A submersible pushes temperature wands into seafloor vents, and holds each by this part at its upper end. The claw closes on anything up to 40 mm across. Below, the part joins a titanium tube of 28 mm outside and 24 mm inside diameter, which is open to the sea. The thermistor's lead, 6.35 mm thick, runs up through the part and leaves at the top through a cable gland with an 8 mm long M12 x 1.5 stud. Two bought rubber rings, 28 mm bore, 33 outside and 10 wide, give the claw its hold. Allow 100 N of push or pull. The water may be corrosive and 40 °C warm. Each station has three wands, which makes six parts a year.

PVC stands the vent water at 40 °C, and being round, the part is turned from rod. The body is 32 mm across and 110 long, and with the rubber rings at 33 mm it fits the claw easily. Each ring lies in a groove 2 mm deep and 10 wide, so a pull along the wand can't strip it off.

A 20 mm spigot, 23.9 mm across, goes into the tube with 0.05 mm all round for glue. Its bonded face is about 1,500 mm², so 100 N gives under 0.1 MPa. The shoulder above it matches the tube's 28 mm and then widens in a short cone, with no step to catch.

The lead passes through a 10.5 mm bore, which is also the tap drill for the gland's thread. That thread is 12 mm deep for the 8 mm stud. The tube floods anyway, so nothing here has to seal.

CAD program (CadQuery, mm):

```python
"""Wand grip."""

import cadquery as cq

WAND_D = 28
WAND_WALL = 2
GRIP_D, GRIP_L, GRIP_SPIGOT, GRIP_BORE, GRIP_RINGS, GRIP_RING_W = 32, 110, 20, 10.5, (25, 62), 10

WAND_SPIGOT_R = WAND_D / 2 - WAND_WALL - 0.05
GRIP_SECTION = [(0, -GRIP_SPIGOT), (WAND_SPIGOT_R - 1, -GRIP_SPIGOT), (WAND_SPIGOT_R, 1 - GRIP_SPIGOT), (WAND_SPIGOT_R, 0), (GRIP_D / 2 - 2, 0), (GRIP_D / 2, 4),
                (GRIP_D / 2, GRIP_L - 3), (GRIP_D / 2 - 3, GRIP_L), (0, GRIP_L)]
GRIP_GROOVE, GLAND_THREAD = 2, 12

grip = cq.Workplane("XZ").polyline(GRIP_SECTION).close().revolve(360, (0, 0), (0, 1))
for z in GRIP_RINGS:
    ring = (
        cq.Workplane("XY", origin=(0, 0, z))
        .circle(GRIP_D / 2)
        .circle(GRIP_D / 2 - GRIP_GROOVE)
        .extrude(GRIP_RING_W / 2, both=True)
    )
    grip = grip.cut(ring)

result = (
    grip.faces(">Z")
    .workplane(origin=(0, 0, GRIP_L))
    .cboreHole(GRIP_BORE, 12, GLAND_THREAD)  # M12 x 1.5
)
```
